A ball robot's upper part slides up and down by hand over 160 mm, and its cables must follow it into the cabinet without being caught. This piece leads them. In play, a clamp on the column keeps the upper part from turning. While the clamp is slack, this piece shares the turning loads, up to 2.3 N m if the pan motor runs, with a 12 mm steel rod: this piece stands 105 mm from the column's axis and the rod 80, each with 0.3 mm play in its guide.

Datum: the shoulder in the upper part's socket; sizes run downward, with the upper part at its lowest.

- Socket: 16.25 mm bore, 18 deep, ending on a shoulder with a 13 mm hole; an M5 set screw enters from the side at 8.
- Cabinet guide: 16.3 mm at its narrowest, from 344 to 370; the piece must stay in it over the whole travel.
- Cabinet roof, under the guide: steel sheet with a 17 mm hole, from 405 to 407.
- A mains inlet lies below, its top at 590; keep at least 15 mm clear.
- Cables: two of 5 mm, one of 3.5 and one of 2.4, with loose contacts drawn through at assembly.
- Visible above the cabinet; 1,500 a year.

The cables hardly load this piece, but when the upper part is turned with the clamp slack, it touches its guide before the rod does, since it stands farther out. Even if it took the whole 2.3 N m alone, that is 22 N at the guide, 486 mm below the socket when raised: 10.6 N m, or 47 MPa on a section of 227 mm³, where 6063-T6 yields at about 170. It would bend by nearly 7 mm at the guide, though, and let the upper part turn by almost 4°, so the clamp must be tight before play; it then takes the motor's load off the tube. So a plain drawn tube is enough: aluminium 6063-T6, 16 × 1.5 mm, sawn to length and anodised, since it shows and slides in a plastic guide. The 13 mm bore matches the hole in the shoulder, so neither narrows the way. The cables fill 53 of the bore's 133 mm², about 40%, which leaves room to draw the contacts through one after another.

The length follows from both ends of the travel. With the upper part raised 160 mm, the guide's lower end lies 530 mm below the shoulder. With it lowered, the inlet lies at 590. At 567 mm the tube still reaches 37 mm past the guide at the top, and stays 23 mm above the inlet at the bottom. Raised, it ends just level with the roof's underside, so it must not be cut shorter, or the cables can rub on the steel edge.

Both mouths are countersunk 0.8 mm, so that contacts drawn through don't catch, and at the lower one because the cables bend there when the height is changed.

CAD program (CadQuery, mm):

```python
"""Conduit. Its lower end lies on z = 0; its upper end, z = 567, meets the socket's shoulder, from which the brief measures downward.
CONDUIT_FOOT and COLUMN_TOP are the heights of its ends over the floor."""

import cadquery as cq

CONDUIT_D = 16
CONDUIT_WALL = 1.5
CONDUIT_FOOT = 149
COLUMN_TOP = 716

CONDUIT_MOUTH = 0.8  # countersunk, for the harness

r, inner, length = CONDUIT_D / 2, CONDUIT_D / 2 - CONDUIT_WALL, COLUMN_TOP - CONDUIT_FOOT

result = (
    cq.Workplane("XY")
    .circle(r)
    .circle(inner)
    .extrude(length)
    .edges(cq.selectors.RadiusNthSelector(0))
    .chamfer(CONDUIT_MOUTH)
)
```
